Design the side wall of a drill rig's welded chassis; one shape serves left and right, 120 a year. Datum: ground level, midway between the axles, x forward, z up.

- Wheel motors: 145 mm bodies pass through at x ±530, z 340, each with four M16 bolts on a 148 mm square.
- Floor: 12 mm plate, underside at z 230. Front bulkhead: front face at x 660. Rear bulkhead: rear face at x -1240, up to z 520.
- Deck underside: z 880, back to x -1500. A guard under the tail rises from z 520 to 620.
- Front cross beam: 80 x 140 box with 12 mm corner radii, rear face at x 1045, centre z 435. It can load one wall with 38 kN vertically, at x 1085.
- Oil gauge: M12 studs at x 137, z 635 and 762. Battery switch: M8 screws at x 19, z 577 and 793; 38 mm gland at z 640. Both are on the right wall only.

Keep 200 mm off the ground. Mud and stones are normal.

The wall ties wheels, bulkheads, deck and cross beam together in one plane, so I cut it from one 15 mm S355 plate. The laser gives the outline and the large holes, and the two switch holes are tapped. All holes are symmetric through the thickness, so one part serves both sides. On the left wall, though, the five holes for the gauge and the switch have no use and would let mud and stones in. There I close the 40 mm hole and the two 13.5 mm holes with tapered rubber plugs, and the two tapped holes with M8 x 12 screws in thread-locking compound. The plugs are pushed in from outside after painting and end within the 15 mm plate, because a lug for the slew cylinder is welded on inside, 2.5 mm above the 40 mm hole.

The front runs out as an arm to the cross beam. It ends 116 mm high, from z 377 to 493, which keeps the weld on the flat of the box between its rounded corners. The arm deepens toward the bulkhead as the moment grows. At x 900 it is 178 mm deep: 38 kN x 185 mm over 79,000 mm³ is about 89 MPa, and the neighbouring sections see no more.

The lower edge lies at z 220. Behind the rear bulkhead it steps up to 520 and rises to 610 under the tail guard. Motor holes are 146 mm, with 17.5 mm bolt holes. Inner corners in the outline have radii of 40 to 80 mm.

The part in build123d (millimetres):

```python
"""Frame side."""

from build123d import *

DECK_T = 10
FRAME_T = 15
CLEAR = {4: 4.5, 5: 5.5, 6: 6.6, 8: 9, 10: 11, 12: 13.5, 16: 17.5}  # clearance holes
AXLE_X = 530
AXLE_Z = 340
WHEEL_MOTOR_D = 145
MOTOR_BOLTS = 148
BELLY_Z = 220
DECK_Z = 890
DECK_UNDER = DECK_Z - DECK_T
NOSE_X, REAR_WALL_X, REAR_WALL_TOP, TUB_END = 660, -1240, 520, -1500
BEAM_X, BEAM_Z, BEAM_W, BEAM_H, BEAM_WALL = 1085, 435, 80, 140, 6
GAUGE_X = 137
GAUGE_Z = (635, 762)
ISOLATOR_AT = (19, 685)
ISOLATOR_SCREWS = 216
ISOLATOR_GLAND = (38, -45)
SIDE = Plane.XZ
CUT = Mode.SUBTRACT


def outline(*corners, mode=Mode.ADD):
    """A polygon in the open sketch; a corner's third number is its radius."""
    face = Face(Wire.make_polygon([corner[:2] for corner in corners]))
    for x, y, *radius in corners:
        if radius:
            face = face.fillet_2d(radius[0], [face.vertices().sort_by_distance((x, y, 0))[0]])
    add(face, mode=mode)


def holes(d, *places, mode=CUT):
    with Locations(*places):
        Circle(d / 2, mode=mode)


def grid(w, h, centre=(0, 0)):
    """The corners of a bolt pattern; a pair, if one size is 0."""
    return [(centre[0] + u, centre[1] + v) for u in sorted({-w / 2, w / 2}) for v in sorted({-h / 2, h / 2})]


def span(size, middle=0):
    return middle - size / 2, middle + size / 2


with BuildPart() as plate:
    with BuildSketch(SIDE):
        arm_x, (arm_low, arm_high) = BEAM_X - BEAM_W / 2, span(BEAM_H - 4 * BEAM_WALL, BEAM_Z)
        outline((TUB_END, DECK_UNDER), (TUB_END, 610, 30), (REAR_WALL_X - 20, REAR_WALL_TOP, 40), (REAR_WALL_X - 20, BELLY_Z, 15), (NOSE_X + 20, BELLY_Z, 60),
                (arm_x, arm_low), (arm_x, arm_high), (NOSE_X + 110, arm_high, 80), (NOSE_X + 20, 620, 60), (NOSE_X + 20, DECK_UNDER - 30), (NOSE_X, DECK_UNDER))
        for x in (-AXLE_X, AXLE_X):
            holes(WHEEL_MOTOR_D + 1, (x, AXLE_Z))
            holes(CLEAR[16], *grid(MOTOR_BOLTS, MOTOR_BOLTS, (x, AXLE_Z)))
        holes(CLEAR[12], *[(GAUGE_X, z) for z in GAUGE_Z])  # on the left wall, plugs and screws close these and the next three
        holes(ISOLATOR_GLAND[0] + 2, (ISOLATOR_AT[0], ISOLATOR_AT[1] + ISOLATOR_GLAND[1]))
        holes(8, *grid(0, ISOLATOR_SCREWS, ISOLATOR_AT))
    extrude(amount=FRAME_T / 2, both=True)

result = plate.part
```
